- Holds a swinging hook under a tabletop's end, and keeps it either out or stowed.
- Datum: hinge axis at mid-width; x toward the table's end, z up.
- Tabletop: flat underside at z = 17.5; its rim starts at x = 25.5. Two 4 mm blind rivets with 12 mm heads enter it at x = -31, y = ±31.
- Hinge pin: 4 mm rivet, 40 mm under its heads.
- Hook: 32 mm wide, hub radius 14 mm. The hub has two 90° notches, 1.3 mm deep, one on top at each end of its 181° swing. Stowed, the hook lies along -x, its upper face rising 0.7° from z = 14 at the hinge.
- Nothing may hang below z = -14.5.
- It takes the hook's pull when a row of tables is nudged; rain and frost.
- Annual need: 100,000, two per table.

One polypropylene moulding can be bracket and spring together. A 3 mm plate, 54 × 78 mm, lies against the tabletop with its underside at z = 14.5, and its rear edge stops the stowed hook. Two 3.5 mm cheeks, 33 mm apart inside, carry the pin in 4.2 mm holes, and slides in the mould form these.

A tongue 24 mm wide is cut free in the plate, with a 2 mm gap round it. Its V-shaped nose drops 1.3 mm into the hub's notches. Between them the hub lifts it by that much, so the tongue thins from 3 mm at the root to 1.3 mm at the tip. The taper gives it room to rise without touching the tabletop. Even taken as a plain 3 mm beam, its strain is 1.5 × 3 × 1.3 / 20² = 1.5 %, which is well below polypropylene's yield.

The model, in CadQuery:

```python
"""Connector mount. A plate with two cheeks, and between them a tapered tongue whose nose rides on the hook's hub."""

import math

import cadquery as cq

DEPTH = 45
HEIGHT = 743
NOTCH_H = 8
DRAFT = 1
BAY = 13
FIX_D = 4
FIX_PLAY = 0.2
HINGE_D = 4
HINGE_L = 40
HUB_R = 14
HOOK_T = 7.5
MOUNT_L, MOUNT_W, MOUNT_T, MOUNT_NOSE, MOUNT_FIX = 54, 78, 3, 14, (-31, 31)
CHEEK_T, EYE_R = 3.5, 7
TONGUE_L, TONGUE_W, TONGUE_TIP, TONGUE_GAP, DETENT = 20, 24, 1.3, 2, 1.3  # a spring whose nose holds the hook in or out
LIP_Z = HEIGHT - DEPTH
BAY_Z = HEIGHT - BAY
HINGE_Z = LIP_Z + NOTCH_H + HUB_R - HOOK_T
MOUNT_Z = BAY_Z - MOUNT_T - HINGE_Z  # the mount's face, above the hinge
SIDES = (-1, 1)

rear, back, nose = MOUNT_NOSE - MOUNT_L, MOUNT_Z + MOUNT_T, MOUNT_Z - HUB_R + DETENT
middle = rear + MOUNT_L / 2
cheek_y = (HINGE_L - CHEEK_T) / 2
cheek_h = MOUNT_Z + EYE_R
inset = 2 * cheek_h * math.tan(math.radians(DRAFT / 2))

cheek = (
    cq.Workplane("XZ")
    .polyline([(rear, MOUNT_Z), (-EYE_R / 2, -EYE_R), (EYE_R, -EYE_R), (MOUNT_NOSE, MOUNT_Z)])
    .close()
    .extrude(HINGE_L, both=True)
    .faces("<Z")
    .edges("|Y")
    .fillet(EYE_R)
)
cheeks = (
    cq.Workplane("XY", origin=(middle, cheek_y, MOUNT_Z))
    .rect(MOUNT_L, CHEEK_T)
    .workplane(offset=-cheek_h)
    .rect(MOUNT_L - inset, CHEEK_T - inset)
    .loft()
    .mirror("XZ", union=True)
    .intersect(cheek)
)

plate = (
    cq.Workplane("XY", origin=(middle, 0, MOUNT_Z))
    .rect(MOUNT_L, MOUNT_W)
    .extrude(MOUNT_T)
    .edges("|Z")
    .fillet(EYE_R)
)
window = cq.Workplane("XY", origin=(-TONGUE_L, 0, MOUNT_Z)).box(
    TONGUE_L + nose + TONGUE_GAP, TONGUE_W + 2 * TONGUE_GAP, MOUNT_T, centered=(False, True, False)
)
fixings = (
    cq.Workplane("XY", origin=(0, 0, MOUNT_Z))
    .pushPoints([(MOUNT_FIX[0], side * MOUNT_FIX[1]) for side in SIDES])
    .circle((FIX_D + FIX_PLAY) / 2)
    .extrude(MOUNT_T)
)
plate = plate.cut(window).cut(fixings)

part = (
    cheeks.union(plate)
    .edges("|X")
    .filter(lambda e: abs(e.Center().z - MOUNT_Z) < 0.01 and abs(abs(e.Center().y) - cheek_y) < CHEEK_T)
    .fillet(CHEEK_T / 4)
)

tongue = (
    cq.Workplane("XZ")
    .polyline([
        (-TONGUE_L, MOUNT_Z),
        (-nose, MOUNT_Z),
        (0, MOUNT_Z - nose),
        (nose, MOUNT_Z),
        (nose, MOUNT_Z + TONGUE_TIP),
        (-TONGUE_L, back),
    ])
    .close()
    .extrude(TONGUE_W / 2, both=True)
)
hinge = cq.Workplane("XZ").circle((HINGE_D + FIX_PLAY) / 2).extrude(HINGE_L / 2, both=True)

result = part.union(tongue).cut(hinge)
```
